- Job: ties the lower end of a carbon landing leg to the fitting that holds the skid, so that it can't pull out or turn.
- Datum: the leg's lower end face, on its axis.
- Leg: bore 23 mm; it stands on a flat seat in the fitting.
- Fitting: below the seat, a 10 mm hole runs down the axis and meets the skid tube 11.5 mm below the datum. An M3 screw, which also pinches the fitting on the skid, crosses this hole 7 mm below the datum, square to the skid.
- Load: 100 N along the leg, either way. The fitting's ring round the leg takes the bending; a second M3 screw, beside the leg, clamps it.
- It stays in the leg for good; leg and fitting must still come apart.
- Landings on dry grass and gravel. 400 a year.

The fitting already has a screw across its hole, so I bring part of the leg down to it. A stub, 9.9 mm in diameter and 11 mm long, enters the 10 mm hole and stops 0.5 mm above the skid. A 3.1 mm cross hole takes the screw, which then stops both pull and twist. With that screw out and the ring's clamp screw slackened, the stub slides out again.

The upper part is 22.85 mm in diameter and 35 mm long, bonded in the leg with 0.075 mm of adhesive all round. Its surface is about 2,500 mm², so 100 N makes only 0.04 MPa in the bond.

Everything but the cross hole is round, so it's turned from 6061: the hollow end first, the stub second. A 19 mm bore removes weight and leaves a wall of 1.9 mm and a floor of 3 mm above the stub. The hole is drilled in a jig, and the piece is anodised.

CAD program (CadQuery, mm):

```python
"""Leg spigot."""

import cadquery as cq

LEAD_IN = 0.4
LEG_D = 25
LEG_WALL = 1
TEE_SEAT = 19.5
TEE_SCREW_Z = 12.5
SPIGOT_L, SPIGOT_BORE, SPIGOT_FLOOR, SPIGOT_GLUE = 35, 19, 3, 0.15  # bonded in the leg
STUB_D, STUB_L, STUB_PLAY, STUB_HOLE = 10, 11, 0.1, 3.1  # the skid's pinch screw passes through the spigot's stub


r, stub, bore = (LEG_D - SPIGOT_GLUE) / 2 - LEG_WALL, (STUB_D - STUB_PLAY) / 2, SPIGOT_BORE / 2
spigot = (
    cq.Workplane("XZ")
    .moveTo(0, -STUB_L)
    .lineTo(stub - LEAD_IN, -STUB_L)
    .lineTo(stub, LEAD_IN - STUB_L)
    .lineTo(stub, -LEAD_IN)
    .tangentArcPoint((LEAD_IN, LEAD_IN))
    .lineTo(r, 0)
    .lineTo(r, SPIGOT_L - LEAD_IN)
    .lineTo(r - LEAD_IN, SPIGOT_L)
    .lineTo(bore, SPIGOT_L)
    .lineTo(bore, SPIGOT_FLOOR)
    .lineTo(0, SPIGOT_FLOOR)
    .close()
    .revolve(360, (0, 0), (0, 1))
)
screw_hole = (
    cq.Workplane("XZ", origin=(0, 0, TEE_SCREW_Z - TEE_SEAT))
    .circle(STUB_HOLE / 2)
    .extrude(STUB_D, both=True)
)

result = spigot.cut(screw_hole)
```
